Four of these join a drone's legs to the underside of its 2 mm bottom plate; 800 a year. The datum is the point where the leg's axis meets that underside.

The leg is a round strut of 16 mm. It leans outward by 20 degrees from the vertical, and its upper end stops 7 mm down the axis from the datum. The plate has three 3.2 mm holes: one 20 mm outward of the datum, and two 14 mm inward, 15 mm to either side. M3 x 8 screws come down through them.

In a hard landing the skid pushes up with 216 N, 432 mm down the leg. The payload hangs further in, so keep within 34 mm inward of the datum. A bent strut should be replaceable in the field.

The landing gives 216 N x 148 mm = 32 N m at the plate. It tries to pull the two inner screws out: over 34 mm that is about 940 N, or 470 N each. Their threads are 9 mm deep, and the screws use 6 mm of them. The outer thread runs out of the foot after 5.5 mm, but the landing presses that side against the plate.

I put the whole lean into this piece, so the strut can be cut square. It is milled from 6061-T6 along the leg's axis. No cutter reaches the 18 mm between the pinch lug and the foot that way, so there the collar is milled from the sides, on a rotary axis; the slit and the pinch screw's hole are cut from the sides too. Then the foot is faced and tapped on a 20 degree angle plate, and the piece is anodised.

The foot is a 23 mm hub with a rounded ear for each screw, blended by 8.5 mm radii. It reaches 21 mm inward. Below it a collar, 20 mm outside, completes a seat 31 mm deep. One pinch screw across its slit is all that has to be loosened here to change a strut. The bore narrows to 12 mm above the strut, which leaves a shoulder for the landing's push.

The part in OpenSCAD (millimetres):

```openscad
// Leg socket. z runs up the leg; the origin lies on the face that bears on the plate.

$fn = 96;
eps = 0.01;

M3 = 3;
M3_CORE = 2.5;
M25 = 2.5;
M25_CLEAR = 2.7;
DRILL_POINT = 140;
LEAD_IN = 0.5;
SEAT_PLAY = 0.1;
LUG_L = 8;
LUG_W = 10;
LUG_H = 7;
LUG_BLEND = 3.2;
LUG_CORNER = 1.5;
// screw axis beyond the collar; its seat from the slit
PINCH_OUT = 3.5;
PINCH_SEAT = 3.5;
PINCH_BORE = 5;
// the saw's width and diameter; how far it runs into the bore
SLIT_W = 1;
SLIT_SAW = 32;
SLIT_PAST = 1;
LEAN = 20;
GEAR_D = 16;
FITTING_D = 20;
// down the leg from the plate
SOCKET_L = 38;
SOCKET_SEAT = 7;
SOCKET_FOOT = 12;
SOCKET_WAY = 12;
SOCKET_SCREWS = [[20, 0], [-14, 15], [-14, -15]];  // spread wide, to ease the plate
SOCKET_EAR = 5.5;
SOCKET_HUB = 23;
SOCKET_BLEND = 8.5;
SOCKET_THREAD = 9;
SOCKET_DRILL = 10;

// What drill and tap take out of a blind hole, downward from z = 0.
module tapped_hole(major, core, thread, drilled) {
    point = core / 2 / tan(DRILL_POINT / 2);
    rotate_extrude()
        polygon([
            [0, eps], [0, -drilled - point], [core / 2, -drilled],
            [core / 2, -thread], [major / 2, -thread], [major / 2, eps]
        ]);
}

// A collar of diameter d with its pinch lug, seen into the mouth.
module lug_outline(d) {
    blend_y = LUG_W / 2 + LUG_BLEND;
    blend_x = sqrt(pow(d / 2 + LUG_BLEND, 2) - pow(blend_y, 2));

    circle(d = d);
    hull() {
        translate([0, -LUG_W / 2])
            square([d / 2, LUG_W]);
        for (s = [-1, 1])
            translate([d / 2 + LUG_H - LUG_CORNER, s * (LUG_W / 2 - LUG_CORNER)])
                circle(LUG_CORNER);
    }
    difference() {
        polygon([[0, 0], [blend_x, -blend_y], [blend_x, blend_y]]);
        for (s = [-1, 1])
            translate([blend_x, s * blend_y])
                circle(LUG_BLEND);
    }
}

// The outside of a pinch collar, downward from its mouth.
module collar_body(d, length) {
    translate([0, 0, -length])
        cylinder(d = d, h = length);
    translate([0, 0, -LUG_L])
        linear_extrude(LUG_L)
            lug_outline(d);
}

// Its tube seat with lead-in, the sawn slit, and the pinch screw's hole.
module collar_cuts(d, length, tube, seat) {
    r = (tube + SEAT_PLAY) / 2;
    // Where the slitting saw's centre stops: out from the collar's axis, and down from its mouth.
    out = tube / 2 - SLIT_PAST + SLIT_SAW / 2;
    down = length - SLIT_SAW / 2 - SLIT_PAST;

    rotate_extrude()
        polygon([
            [0, eps], [0, -seat], [r, -seat],
            [r, -LEAD_IN], [r + LEAD_IN, 0], [r + LEAD_IN, eps]
        ]);

    rotate([90, 0, 0])
        linear_extrude(SLIT_W, center = true)
            hull()
                for (s = [-1, 1])
                    translate([out, s * down])
                        circle(d = SLIT_SAW, $fn = 192);

    // The pinch screw's axis where it crosses the slit, z toward its head.
    translate([d / 2 + PINCH_OUT, 0, -LUG_L / 2])
        rotate([-90, 0, 0]) {
            translate([0, 0, -LUG_W])
                cylinder(d = M25, h = LUG_W + eps);
            cylinder(d = M25_CLEAR, h = LUG_W);
            translate([0, 0, PINCH_SEAT])
                cylinder(d = PINCH_BORE, h = LUG_W);
        }
}

// Places a collar's mouth at the lower end of the socket.
module at_mouth() {
    translate([0, 0, -SOCKET_L])
        rotate([180, 0, 0])
            children();
}

// The leg socket's foot, seen along the leg: a hub with an ear for each screw.
module foot_outline() {
    offset(r = -SOCKET_BLEND)
        offset(delta = SOCKET_BLEND) {
            circle(d = SOCKET_HUB);
            for (p = SOCKET_SCREWS)
                hull() {
                    circle(SOCKET_EAR);
                    translate([p[0] * cos(LEAN) - 1, p[1]])
                        circle(SOCKET_EAR);
                }
        }
}

// The foot, cut off along the leaning face.
module foot() {
    big = 60;
    difference() {
        linear_extrude(2 * SOCKET_FOOT, center = true)
            foot_outline();
        rotate([0, LEAN, 0])
            translate([-big / 2, -big / 2, 0])
                cube(big);
    }
}

difference() {
    union() {
        foot();
        at_mouth()
            collar_body(FITTING_D, SOCKET_L - SOCKET_FOOT);
    }
    at_mouth()
        collar_cuts(FITTING_D, SOCKET_L - SOCKET_FOOT, GEAR_D, SOCKET_L - SOCKET_SEAT);
    cylinder(d = SOCKET_WAY, h = 3 * SOCKET_L, center = true);
    rotate([0, LEAN, 0])
        for (p = SOCKET_SCREWS)
            translate(p)
                tapped_hole(M3, M3_CORE, SOCKET_THREAD, SOCKET_DRILL);
}
```
